Grease in a soft end cap has to stay there while a cable is pushed in, and the cable's entry has to be sealed afterwards. This part closes the cap's mouth.

- The mouth is a straight-sided oval, 22.5 by 15.4 mm, tapering 1.5° a side, with a step 4 mm down.
- Beyond the step the cavity is 21.3 by 14.2 mm, and its floor lies 16.3 mm from the mouth.
- The cable enters from outside: 4.3 to 11.5 mm in diameter, its middle anywhere up to 3 mm either way along the oval.
- The cable's end must pass right through and lie in grease.
- It goes in after the grease, and the cap offers only its wall and the step to hold it.
- 300,000 a year.

One opening has to grip both a 4.3 mm and an 11.5 mm cable, so it must stretch a long way. A thin elastomer funnel does that. Its hole is 3.7 mm, which the thinnest cable stretches by a sixth and the thickest to about three times its size.

The funnel starts as an ellipse of 18.8 by 11.8 mm, to catch a cable that arrives off centre, and is round from 3 mm in. Its wall is about 0.7 mm. The tip lies 10.6 mm deep, leaving over 5 mm to the cavity's floor for the cable's end.

The rim is 4 mm high, to fill the mouth down to the step, and 0.3 mm larger than the mouth, so it holds by its own squeeze. It is 1.1 mm thick and joined to the funnel by a 0.8 mm membrane. Injection moulding forms the funnel on a plain core, parted at the mouth.

The part in CadQuery (millimetres):

```python
"""Cap seal. Z is 0 at the cap's mouth and rises into the cap, toward its floor."""

import cadquery as cq

DRAFT = 0.5
CAP_L = 25.5
CAP_W = 18.4
CAP_DRAFT = 1.5
CAP_WALL = 1.5
RING_H, RING_T, RING_GRIP = 4, 1.1, 0.3  # the cap seal's rim is tight in the cap's mouth
FUNNEL = ((0, 9.4, 5.9), (3, 5.2, 5.2), (10, 1.8, 1.8))  # z and half axes; it stretches over a branch of 4.3 to 11.5
FUNNEL_WALL = 0.55  # outward and upward
MEMBRANE = 0.8


def funnel(wall):
    sections = [
        cq.Workplane("XY", origin=(0, 0, z + wall)).ellipse(long + wall, short + wall).val()
        for z, long, short in FUNNEL
    ]
    return cq.Workplane(obj=cq.Solid.makeLoft(sections, True))


def funnel_bore():
    top, radius, _ = FUNNEL[-1]
    tip = (
        cq.Workplane("XY", origin=(0, 0, top - FUNNEL_WALL))
        .circle(radius + 0.05)
        .extrude(2 * FUNNEL_WALL)
    )
    return funnel(0).union(tip)


length, width = (size - 2 * CAP_WALL + RING_GRIP for size in (CAP_L, CAP_W))
pocket = (
    cq.Workplane("XY", origin=(0, 0, MEMBRANE))
    .slot2D(length - 2 * RING_T, width - 2 * RING_T)
    .extrude(RING_H, taper=-DRAFT)
)
result = (
    cq.Workplane("XY")
    .slot2D(length, width)
    .extrude(RING_H, taper=CAP_DRAFT)
    .cut(pocket)
    .union(funnel(FUNNEL_WALL))
    .cut(funnel_bore())
)
```
